The top of our helicopter frame is a ladder: two steel rails, 30 mm outside, with axes 341.6 mm apart, and cross tubes between them. A ladder lozenges when the rotors push sideways, so four of its bays, each 480 mm long, need a diagonal.

The diagonal lies in the plane of the rails. Its axis meets one rail's axis 40 mm past a cross tube, and the other rail's 40 mm short of the next, so the two points are 400 mm apart lengthwise. The frame is welded. The side force across a bay reaches 0.7 kN, either way, and reverses with every manoeuvre. Keep it light, as it sits high on the aircraft. We build 160 a year.

The diagonal is 526 mm long between the rails' axes and crosses them at 40.5 degrees. A side force of 0.7 kN therefore loads it with 0.7 / sin 40.5° = 1.1 kN, in tension or compression.

A 20 x 1 tube of S355 has 60 mm² of section, so the stress is 18 MPa. As a pin-ended strut it would buckle at about 16 kN by Johnson's formula; it is too stocky for Euler's, which gives 20 kN. It weighs only a quarter of a kilogram. A flat strip could take the same pull, but would bow as soon as the force reversed.

Both ends are notched with a 30 mm hole saw at that angle, so they sit snugly on the rails and can be welded all round. The two notches are parallel, which means the tube fits either way round and can run from either rail.

The part in CadQuery (millimetres):

```python
"""Top brace."""

import math
import cadquery as cq


def sin(degrees):
    return math.sin(math.radians(degrees))


def cos(degrees):
    return math.cos(math.radians(degrees))


def tan(degrees):
    return math.tan(math.radians(degrees))


def angle_of(run, rise):
    return math.degrees(math.atan2(rise, run))


LEAN = 13
FLOOR_Z, FLOOR_Y, TOP_Z = 600, 307, 1190
TOP_Y = FLOOR_Y - (TOP_Z - FLOOR_Z) * tan(LEAN)
TUBE_D = 30
TOP_TUBE_D = 20
TOP_WALL = 1
TOP_BAY = 480
BRACE_INSET = 40


def notch(z, angle, d):
    """The hole saw's cut that fits a tube's end to its neighbour."""
    plane = cq.Plane(origin=(0, 0, z), xDir=(0, 1, 0), normal=(sin(angle), 0, cos(angle)))
    return cq.Workplane(plane).circle(d / 2).extrude(2.5 * d, both=True)


BRACE_RUN = TOP_BAY - 2 * BRACE_INSET

length = math.hypot(BRACE_RUN, 2 * TOP_Y)
angle = angle_of(BRACE_RUN, 2 * TOP_Y)

result = (
    cq.Workplane("XY")
    .circle(TOP_TUBE_D / 2)
    .circle(TOP_TUBE_D / 2 - TOP_WALL)
    .extrude(length)
    .cut(notch(0, angle, TUBE_D))
    .cut(notch(length, angle, TUBE_D))
)
```
